A tracked robot's two front flippers sit on one cross shaft, which swings inside a hollow axle at each side. This part carries the shaft in that axle, and also keeps a pulley bearing from sliding off the axle's end.

Measured from the axle's outer end face:
- Axle bore: 28 mm, free to a depth of 48 mm, where a seal begins.
- Shaft: 19.95 mm, steel.
- Pulley bearing: its inner ring, 35 mm bore, ends flush with the axle. The ring's shoulder is 41.4 mm across; the outer ring turns and must stay free.
- Flipper: its hub face, 40 mm across, stands 2 mm outside.
- Load: 2.5 kN radial at worst, from the shaft's gear inboard and the robot's weight outboard.
- Motion: swings at 25°/s, in wet and mud, with no regular greasing.
- Quantity: 80 a year.

The shaft swings slowly and cannot count on grease, so a plain bush in acetal suits it better than a rolling bearing. It is turned from bar.

The body is 46 mm long, which stops 2 mm short of the seal. Over that length 2.5 kN gives 2500 / (20 × 46) = 2.7 MPa, which leaves acetal a margin for load that gathers at one end.

The outside is 28.06 mm, a light press in the 28 mm bore. The bore is 20.15 mm, 0.2 mm over the shaft; the press takes up part of that.

A 40 mm flange holds the pulley bearing. It covers the inner ring but stays inside the 41.4 mm shoulder, so it cannot rub on the turning ring. At 1.8 mm thick it leaves 0.2 mm to the flipper, whose hub backs it if the bearing pushes outward. Chamfers of 0.5 mm lead the bush into the axle and the shaft into the bush.

CAD program (build123d, mm):

```python
"""Flipper bush. Carries the flipper shaft; its flange, backed by the flipper, keeps the pulley's bearings on the stub."""

from build123d import *

STUB_BORE = 28


def turned(*profile, mode=Mode.ADD):
    """Revolves a profile of (diameter, z) about Z; a third number chamfers that corner."""
    with BuildSketch(Plane.XZ) as section:
        Polygon(*[(p[0] / 2, p[1]) for p in profile], align=None)
        for d, z, *size in profile:
            if size:
                chamfer(section.vertices().sort_by_distance((d / 2, z, 0))[0], *size)
    revolve(section.sketch, Axis.Z, mode=mode)


with BuildPart() as bush:
    turned((20.15, -46, 0.5), (STUB_BORE + 0.06, -46, 0.5), (STUB_BORE + 0.06, 0), (40, 0), (40, 1.8), (20.15, 1.8, 0.5))

result = bush.part
```
